- Sliding bar by which a hand tightens the screw of a bench vise.
- It slides through a 12.5 mm hole in a screw head 24 mm across.
- Each end carries a 20 mm ball with an M8 thread, 12 mm deep, and a flat seat 12 mm across. The ball's middle is 8 mm beyond the seat.
- With one ball against the head, the other ball's middle must be about 150 mm from the screw's axis.
- Normal pull is 300 N at that ball, without lasting bend.
- It is also the overload guard: it must start to bend before the pull reaches about 470 N, when the vise's castings are at risk.
- Handled daily; 4,000 a year.

This bar has to be strong enough and no stronger. At 300 N the arm from the head's edge to the ball is 140 mm, so a 12 mm bar sees 300 x 140 / 170 mm³ = 247 MPa. Structural steel S355 holds that and starts to yield at about 430 N, inside the window. A harder steel would pass the overload on to the castings. Bar well above its nominal yield would do the same, so deliveries need checking.

The length of 156 mm between the ball seats puts the far ball's middle 152 mm from the screw's axis. Each end has an M8 stud 10 mm long, with a 6.3 mm neck at its root so that the thread runs out clear of the shoulder and the ball seats flat.

The handle is turned from peeled bar, left soft, and nickel plated.

CAD program (OpenSCAD, mm):

```openscad
// Handle.

$fn = 96;

HANDLE_D = 12;
HANDLE_L = 156;
STUD_D = 8;
STUD_L = 10;
STUD_NECK_D = 6.3;
STUD_NECK_L = 2;

end = HANDLE_L / 2;
r = STUD_D / 2;
neck = STUD_NECK_D / 2;

upper = [
    [HANDLE_D / 2, end],
    [neck, end],
    [neck, end + STUD_NECK_L],
    [r, end + STUD_NECK_L],
    [r, end + STUD_L - 1],
    [r - 1, end + STUD_L],
    [0, end + STUD_L],
];
lower = [for (i = [len(upper) - 1 : -1 : 0]) [upper[i][0], -upper[i][1]]];

module handle() {
    rotate_extrude()
        polygon(concat(upper, lower));
}

handle();
```
